Three of these identical units form the spine of a six-legged walking robot, at 110 mm pitch. Datum: midway between two 5 mm lengthwise rods, 9 mm apart; x across, y along, z up.

- Collars, 10 mm long, bear on it at y ±30.
- Each side carries a sprung hip on two level ball slides: rails 70 × 13 mm, seated at x ±8, z ±22, M2 holes 60 mm apart.
- Springs 7.5 mm across, at x ±16.5, z ±22, press on it at y ±41 with up to 3.5 N.
- The hip stops after ±4 mm. Its back, at x 12.5, has a central pocket 18 long, 9 high, 2.4 deep.
- A sleeved sensor lever, 4 mm along y, follows the unit at z 39.75, x 8.5 to 11. Its board, topping out at z 44, lifts out by 8.5 mm.
- On top: 500 g strapped on, or a frame on M2 holes 31 × 70 mm.

A leg puts 1.56 N m of roll into the spine, too much for the rods. Six a year.

The unit has to hold two hips and pass roll to its neighbour without relying on the rods. It is filament-printed in ABS, upside down on its deck, so that the slide seats and key flanks stand upright.

A 16 mm web takes 6 mm long rail screws from both sides. Lugs at its ends carry the springs on 1.6 mm pips. A central dog, 10 mm long in the hip's 18 mm pocket, gives the ±4 mm stop.

Two tenons at one end reach 12 mm into the next unit, and a 3.8 mm key on each runs in a 4 mm groove. The 1.56 N m becomes 53 N on each key, about 3.9 MPa. The rod bores are reamed to 5.1 mm, and a slit jaw at each end clamps out the play.

The deck's underside is at z 54.4, above the 52.5 that the sensor board reaches as it is lifted out. Eight slots take the load's straps.

The model, in CadQuery:

```python
"""Segment."""

import math

import cadquery as cq

M2_CLEAR = 2.4
M2_PILOT = 1.6
M2_HEAD = 4.5
M25_CLOSE = 2.7
BIG_WASHER_D = 6
M25_NUT_AF = 5
M25_NUT_H = 2
PLAY = 0.15  # a side, where one piece is pushed into another
LEAD_IN = 0.3
PITCH = 110
ROD_X = 4.5
ROD_BORE = 5.1
COLLAR_L = 10
WEB_W, WEB_L, WEB_H = 16, 95, 62
THROAT_Y, THROAT_H = 22, 28  # the opening at each end, between the two beams
BOSS_W, BOSS_Y, BOSS_H = 20, 30, 12  # the rod boss, which bears on the collars
COLLAR_Y = BOSS_Y + COLLAR_L / 2
CLAMP_ROOT, CLAMP_Y, CLAMP_SLIT = 14, 26, 1.2  # a jaw under each end of the boss takes the rods' play out
SURGE_STOP_X, SURGE_STOP_L, SURGE_STOP_H = 14.6, 10, 8  # a dog that runs in a pocket of the outer carriage
LUG_W, LUG_Y, LUG_H = 40, 41, 16
NOSE_W, NOSE_Y = 23, 52.5
STEP_W = 19
GROOVE_W, GROOVE_H = 4, 1.5
TENON_W, TENON_Z, TENON_CLEAR, KEY_PLAY = 12, 7, 0.3, 0.1
TENON_END = PITCH - COLLAR_Y - COLLAR_L / 2 - 0.5
COLUMN_L = 76
DUCT_W, DUCT_H, DUCT_Z = 5.6, 8.6, 42
DECK_W, DECK_L, DECK_T, DECK_TOP = 40.5, 79, 3.2, 57.6
STRAP_X, STRAP_W, STRAP_SLOTS = 12.3, 4.5, ((27, 4.5), (12, 9))  # place along the spine, length
DECK_HOLE_X, DECK_HOLE_Y, DECK_PIN_Y = 15.5, 35, (14.5, 24.5, 35)
RAIL_HOLES = 60
RAIL_SCREW_DEPTH = 6
SURGE_Z = 22
SURGE_SPRING_X = 16.5
PEG_D = 5.6
PEG_TIP = 0.9
LUG_PIP = 1.6  # centres a surge spring, and leaves 13.4 to pass it in at the slide's stop, where it is solid at 7.2
OUTER_GAP = 35.5
SENSOR_BOARD_W = 8.5
LEVER_L = 2.4
LEVER_T = 2
SLEEVE_T = 0.8
SLEEVE_SQUEEZE = 0.4
LEVER_SEAT = LEVER_L + 2 * SLEEVE_T - SLEEVE_SQUEEZE
FORK_RIB_X, FORK_RIB_T, FORK_RIB_H, FORK_LEAD = 11.2, 2.5, 6, 0.7
SENSOR_Z = OUTER_GAP + SENSOR_BOARD_W / 2
BOTH = (1, -1)


def block(x, y, z):
    """A box between limits; a single number is a width about the middle."""
    x, y, z = (sorted(v) if isinstance(v, tuple) else (-v / 2, v / 2) for v in (x, y, z))
    return cq.Workplane("XY", origin=(x[0], y[0], z[0])).box(x[1] - x[0], y[1] - y[0], z[1] - z[0], centered=False)


def round_bar(d, start, way, length):
    """A cylinder from start, for pegs and holes."""
    return cq.Workplane(cq.Plane(origin=start, normal=way)).circle(d / 2).extrude(length)


def bore(d, start, length):
    """A through hole along y with a lead-in at each end."""
    r = d / 2
    section = [(0, 0), (r + LEAD_IN, 0), (r, LEAD_IN), (r, length - LEAD_IN), (r + LEAD_IN, length), (0, length)]
    return cq.Workplane("XY", origin=start).polyline(section).close().revolve(360, (0, 0, 0), (0, 1, 0))


def peg(start, way, length):
    """A spring's peg, with a tip that leads the coil on."""
    tip = cq.selectors.DirectionMinMaxSelector(cq.Vector(*way), True)
    return round_bar(PEG_D, start, way, length).faces(tip).edges().chamfer(PEG_TIP)


# web with an upper and a lower beam, and the column
segment = block(WEB_W, WEB_L, WEB_H).union(block(WEB_W, COLUMN_L, (WEB_H / 2, DECK_TOP - DECK_T)))
for end in BOTH:
    segment = segment.cut(block(WEB_W, (end * THROAT_Y, end * WEB_L), THROAT_H))
segment = segment.union(block(BOSS_W, 2 * BOSS_Y, BOSS_H).edges("|Y").fillet(2))

for level in BOTH:  # spring lugs and noses
    for end in BOTH:
        height = (level * SURGE_Z - LUG_H / 2, level * SURGE_Z + LUG_H / 2)
        lug = (
            block(LUG_W, (end * LUG_Y, end * WEB_L / 2), height)
            .union(block(NOSE_W, (end * LUG_Y, end * NOSE_Y), height))
            .edges()
            .fillet(0.8)
        )
        segment = segment.union(lug)
        segment = segment.union(
            block(STEP_W, (end * COLUMN_L / 2, end * WEB_L / 2), (level * THROAT_H / 2, level * WEB_H / 2))
        )
        for side in BOTH:
            segment = segment.union(
                peg((side * SURGE_SPRING_X, end * LUG_Y, level * SURGE_Z), (0, -end, 0), LUG_PIP)
            )
segment = segment.union(block(2 * SURGE_STOP_X, SURGE_STOP_L, SURGE_STOP_H))

# deck with its strap slots
deck_top = cq.Plane(origin=(0, 0, DECK_TOP))
deck = (
    block(DECK_W, DECK_L, (DECK_TOP - DECK_T, DECK_TOP))
    .edges("|Z")
    .fillet(1)
    .faces(">Z")
    .edges()
    .chamfer(0.5)
)
for y, length in STRAP_SLOTS:
    deck = deck.cut(
        cq.Workplane(deck_top).rarray(2 * STRAP_X, 2 * y, 2, 2).rect(STRAP_W, length).extrude(-DECK_T)
    )
deck = deck.cut(
    cq.Workplane(deck_top).rarray(2 * DECK_HOLE_X, DECK_HOLE_Y, 2, 3).circle(M2_CLEAR / 2).extrude(-DECK_T)
)
segment = segment.union(deck)
segment = segment.cut(
    cq.Workplane(deck_top)
    .pushPoints([(0, end * y) for y in DECK_PIN_Y for end in BOTH])
    .circle(M2_CLEAR / 2)
    .extrude(-DECK_T)
)
segment = segment.cut(block(DUCT_W, COLUMN_L, (DUCT_Z - DUCT_H / 2, DUCT_Z + DUCT_H / 2)))

for level in BOTH:  # a groove at the near end of each beam, and a tenon with its key at the far end
    beam = THROAT_H / 2
    segment = segment.cut(block(GROOVE_W, (-THROAT_Y, -NOSE_Y), (level * beam, level * (beam + GROOVE_H))))
    segment = segment.union(block(TENON_W, (LUG_Y, NOSE_Y), (level * TENON_Z, level * (beam + GROOVE_H))))
    for wide, top in ((TENON_W, beam), (GROOVE_W - 2 * KEY_PLAY, beam + GROOVE_H)):
        tenon = block(wide, (NOSE_Y, TENON_END), (level * TENON_Z, level * (top - TENON_CLEAR)))
        segment = segment.union(tenon.faces(">Y").edges().chamfer(2 * LEAD_IN))

for side in BOTH:
    segment = segment.cut(bore(ROD_BORE, (side * ROD_X, -BOSS_Y, 0), 2 * BOSS_Y))

for end in BOTH:  # clamp jaws, with the holes of their screws
    segment = (
        segment.cut(block(BOSS_W, (end * CLAMP_ROOT, end * BOSS_Y), CLAMP_SLIT))
        .cut(block(WEB_W, (end * CLAMP_ROOT, end * THROAT_Y), (-BOSS_H / 2 - CLAMP_SLIT, -BOSS_H / 2)))
        .cut(round_bar(M25_CLOSE, (0, end * CLAMP_Y, -BOSS_H / 2), (0, 0, 1), BOSS_H))
        .cut(round_bar(BIG_WASHER_D + 0.5, (0, end * CLAMP_Y, -WEB_H / 2), (0, 0, 1), (WEB_H - THROAT_H) / 2))
    )

# pockets of their nuts
segment = segment.cut(
    cq.Workplane("XY", origin=(0, 0, BOSS_H / 2))
    .pushPoints([(0, end * CLAMP_Y) for end in BOTH])
    .polygon(6, (M25_NUT_AF + 2 * PLAY) / math.cos(math.pi / 6))
    .extrude(-M25_NUT_H)
)

for side in BOTH:
    for end in BOTH:
        for level in BOTH:
            start = (side * WEB_W / 2, end * RAIL_HOLES / 2, level * SURGE_Z)
            segment = segment.cut(round_bar(M2_PILOT, start, (-side, 0, 0), RAIL_SCREW_DEPTH))

for end in BOTH:  # way to the collars' screws
    segment = segment.cut(
        round_bar(M2_HEAD + 0.5, (0, end * COLLAR_Y, -WEB_H / 2), (0, 0, 1), (WEB_H - THROAT_H) / 2)
    )

# forks for the surge sensors' levers, which come in from above
mouth, top, floor = LEVER_SEAT / 2, SENSOR_Z + FORK_RIB_H / 2, SENSOR_Z - LEVER_T / 2 - SLEEVE_T
outside, bottom = mouth + FORK_RIB_T, SENSOR_Z - FORK_RIB_H / 2
half = [(outside, bottom), (outside, top), (mouth + FORK_LEAD, top), (mouth, top - FORK_LEAD), (mouth, floor)]
forks = (
    cq.Workplane("YZ")
    .polyline(half + [(-y, z) for y, z in half[::-1]])
    .close()
    .extrude(FORK_RIB_X, both=True)
    .cut(block(WEB_W, COLUMN_L, (0, DECK_TOP)))
)
segment = segment.union(forks)

result = segment
```
